Each end of a prosthetic foot's tendon swings on an 8 mm pin, in a spherical bearing held between two cheeks. When the tendon leans sideways it pushes the bearing's inner ball toward one cheek. This part fills the space between them, one on each side.

Datum: the end face of the inner ball, distances along the pin toward the cheek.

- The cheek is at 3 mm. Total end play of the two parts in one joint is 0.1 mm.
- The ball's end face is 10.2 mm across.
- A soft shield moves with the tendon and tilts up to 8°. It is 14.2 mm wide inside and narrows to an opening of 12 mm between 1.0 and 1.5 mm. This part must stay in it when the pin is out, and must not rub on it.
- Side push is 350 N.
- Damp, no service.
- 80 a year.

Two of these share 6 mm of room less 0.1 mm of play, so each is 2.95 mm long. The length decides the play, so one face is ground after turning.

The bore is 8.1 mm, loose on the pin. Toward the cheek the barrel is 10 mm across, which gives 27 mm² and 13 MPa under 350 N. That is 1 mm a side less than the shield's 12 mm opening, so the shield can tilt 8° without rubbing.

At the ball's end a collar 12.8 mm across is too wide for that opening, which keeps the part in the joint when the pin is drawn. The collar is 0.2 mm thick at its rim and then slopes at 45° to the barrel, in line with the shield's narrowing inside.

Stainless 420, passivated, stands the damp and does not creep under the steady knocks, as a plastic spacer would.

CAD program (build123d, mm):

```python
"""Thrust washer. It stands still on the pin between the bearing's ball and the cheek, and takes the side push of the leaning tendon"""

from build123d import *

eye_w = 8
fork_gap, eye_play = 14, 0.1
thrust_bore, thrust_d, thrust_collar_d, thrust_collar_t = 8.1, 10, 12.8, 0.2
thrust_l = (fork_gap - eye_w - eye_play) / 2


def outline(corners, plane=Plane.XY):
    """A sketch through corners (x, y) or (x, y, radius)."""
    with BuildSketch() as sketch:
        Polygon(*[corner[:2] for corner in corners], align=None)
        for x, y, radius in (corner for corner in corners if len(corner) == 3):
            fillet(sketch.vertices().sort_by_distance((x, y, 0))[0], radius)
    return plane * sketch.sketch


thrust_outside = [(thrust_d / 2, thrust_l), (thrust_d / 2, thrust_collar_t + (thrust_collar_d - thrust_d) / 2), (thrust_collar_d / 2, thrust_collar_t), (thrust_collar_d / 2, 0)]

with BuildPart() as washer:
    revolve(outline([(0, 0), (0, thrust_l), *thrust_outside], Plane.XZ), Axis.Z)
    Hole(thrust_bore / 2)

result = washer.part
```
